- Core of an end stop for a robot's shoulder. A polyurethane tyre is bonded round it: bore 26 mm, outside 44 mm, length 20 mm.
- It stands on the turret's flat face (the datum), over a bore of 20 mm, 8.5 mm deep, with an M12 thread in its floor.
- A lug on the arm strikes the tyre from the side, between 2 and 20 mm above the face.
- Normal worst case: 12 kN, without damage.
- After a run-on at full speed the lug reaches the core itself. The core may then be scrapped, but must come out easily.
- The arm passes 22 mm above the face.
- Two per robot, 240 a year. Dust and spatter.

The blow comes from the side, and a screw alone would take it in shear and bending. So the sleeve has its own spigot, 19.96 mm in diameter and 8 mm long, in the turret's bore. Around the 13.5 mm screw hole the spigot has 170 mm² of section: 12,000 / 170 = 71 MPa in shear, which C45 stands easily. The M12 screw has room in its hole; it clamps the sleeve and keeps it from tipping.

Above the face the body is 20 mm long, like the tyre, and 25.9 mm across, which leaves 0.1 mm on the diameter for the bond. A 20 mm counterbore, 12 mm deep, sinks the screw's head flush, out of the lug's way, and leaves 16 mm of steel under it.

Every surface is round, so the sleeve is turned from bar and blackened. One screw releases a spoiled one.

The model, in build123d:

```python
"""Stop sleeve."""

from build123d import *

LEAD_IN = 0.5
CLEARANCE = {2: 2.4, 3: 3.4, 4: 4.5, 5: 5.5, 6: 6.6, 8: 9, 10: 11, 12: 13.5}
COUNTERBORE = {3: 6.5, 4: 8, 5: 10, 6: 11, 8: 15, 10: 18, 12: 20}


def turned(profile, place=Location()):
    """A profile of (radius, z) turned about the z of a place."""
    with BuildPart(mode=Mode.PRIVATE) as round_piece:
        with BuildSketch(Plane.XZ):
            Polygon(*profile, align=None)
        revolve(axis=Axis.Z)
    return round_piece.part.solid().moved(place)


def broken(profile, size=LEAD_IN):
    """The same profile, drawn anticlockwise, with a chamfer on each square outside corner."""
    out = []
    for a, b, c in zip(profile[-1:] + profile, profile, profile[1:] + profile[:1]):
        before, after = Vector(b) - Vector(a), Vector(c) - Vector(b)
        if b[0] > 0 and before.cross(after).Z > 0 and abs(before.dot(after)) < 1e-9 and min(before.length, after.length) > 2 * size:
            out += [tuple(Vector(b) - before.normalized() * size)[:2], tuple(Vector(b) + after.normalized() * size)[:2]]
        else:
            out.append(b)
    return out


def sink(places, diameter, depth, above=0):
    """Plain holes or round pockets, down the z of each place."""
    add([Solid.make_cylinder(diameter / 2, depth + above, Plane(p * Pos(0, 0, -depth))) for p in places], mode=Mode.SUBTRACT)


def seats_in(screws, home):
    """The screws' seats as a piece that stands at home sees them."""
    return [home.inverse() * place for place in screws.seats]


def clear_for(screws, home, sunk=0):
    """Clearance holes, with a counterbore that rises so far above the head's seat."""
    sink(seats_in(screws, home), CLEARANCE[screws.size], screws.grip)
    if sunk:
        sink(seats_in(screws, home), COUNTERBORE[screws.size], 0, sunk)


BUFFER_LONG = 20
BUFFER_SLEEVE = 26
BUFFER_SPIGOT = (20, 8)
BUFFER_GRIP = 16.5
BUFFER_SEAT = (BUFFER_SPIGOT[0], BUFFER_SPIGOT[1] + 0.5)
BUFFER_HEAD_AT, BUFFER_BOND = BUFFER_GRIP - BUFFER_SEAT[1], 0.1  # the tyre is bonded on
BUFFER_CORE = broken([(CLEARANCE[12] / 2, -BUFFER_SPIGOT[1]), (BUFFER_SPIGOT[0] / 2 - 0.02, -BUFFER_SPIGOT[1]), (BUFFER_SPIGOT[0] / 2 - 0.02, 0), ((BUFFER_SLEEVE - BUFFER_BOND) / 2, 0), ((BUFFER_SLEEVE - BUFFER_BOND) / 2, BUFFER_LONG),
                      (COUNTERBORE[12] / 2, BUFFER_LONG), (COUNTERBORE[12] / 2, BUFFER_HEAD_AT), (CLEARANCE[12] / 2, BUFFER_HEAD_AT)], 0.3)
profile = BUFFER_CORE
screws = None
home = None
sunk = 0

with BuildPart() as piece:
    add(turned(profile))
    if screws:
        clear_for(screws, home, sunk)

result = piece.part
```
